- One of four radial plates that carry the central stem of a water nozzle and calm the flow after several bends.
- Datum: the end face of the inlet piece, on the jet's axis, with lengths forward.
- The stem is 16 across; the part is welded to it. The stem's pointed nose ends near 16.
- The nozzle's bore is 104. Its shoulder at 78 narrows to 92 and stops the plates going forward; the inlet piece, 98 bore, stops them at 0.
- A deflector on the stem's end is pushed forward by the water, with up to 3 kN for each plate at 16 bar.
- 80 L/s of water with grit.
- The set must lift out for cleaning. 160 a year.

Each plate is a flat laser blank of 3.04 mm 304, which welds to the stem and does not rust in standing water. Tumbling takes off the burrs. Four of them block about 6% of the bore.

The outer edge is 77.5 mm long, from 0.5 to 78, and so has 0.5 mm of play between the two stops. An edge of the full 78 mm has none: cut only 0.1 mm too long, it keeps the nozzle from screwing home. The set is trapped without screws and comes out when the nozzle is unscrewed and the deflector taken off. It stands at a radius of 51.8 mm, 0.2 short of the bore.

The thrust leaves by the front corner, where 5.8 × 3.04 mm rests on the shoulder: 3 kN gives 170 MPa. At the stem the plate is 60 mm deep, and 3 kN × 41 mm bends it to 67 MPa.

The leading edge slopes back from a radius of 40 mm to the stem at 18 mm, behind its pointed nose, so that grit and fibres slide inward. Outside 40 mm it stands square, and 9 mm of that, out to the inlet piece's bore, lies in the flow. Fibres can hang there, or gather at the stem, until the set is lifted out for cleaning.

The part in OpenSCAD (millimetres):

```openscad
// Vane. x runs outward from the jet's axis and z forward along it; the datum, the inlet piece's end face, lies at z = 252.

$fn = 96;

T_DECK = 3.04;
VANES = [252, 330];  // the two stops
VANE_PLAY = 0.5;  // at the inlet piece, so that a plate cut slightly long still lets the nozzle screw home
VANE_R = 51.8;
STEM_D = 16;

outline = [
    [STEM_D / 2, VANES[0] + 18],
    [40, VANES[0] + VANE_PLAY],
    [VANE_R, VANES[0] + VANE_PLAY],
    [VANE_R, VANES[1]],
    [STEM_D / 2, VANES[1]]
];

// The outline is drawn in x and z; the plate is centred on y = 0.
module plate(thickness, outline) {
    rotate([90, 0, 0])
        linear_extrude(height = thickness, center = true)
            polygon(outline);
}

plate(T_DECK, outline);
```
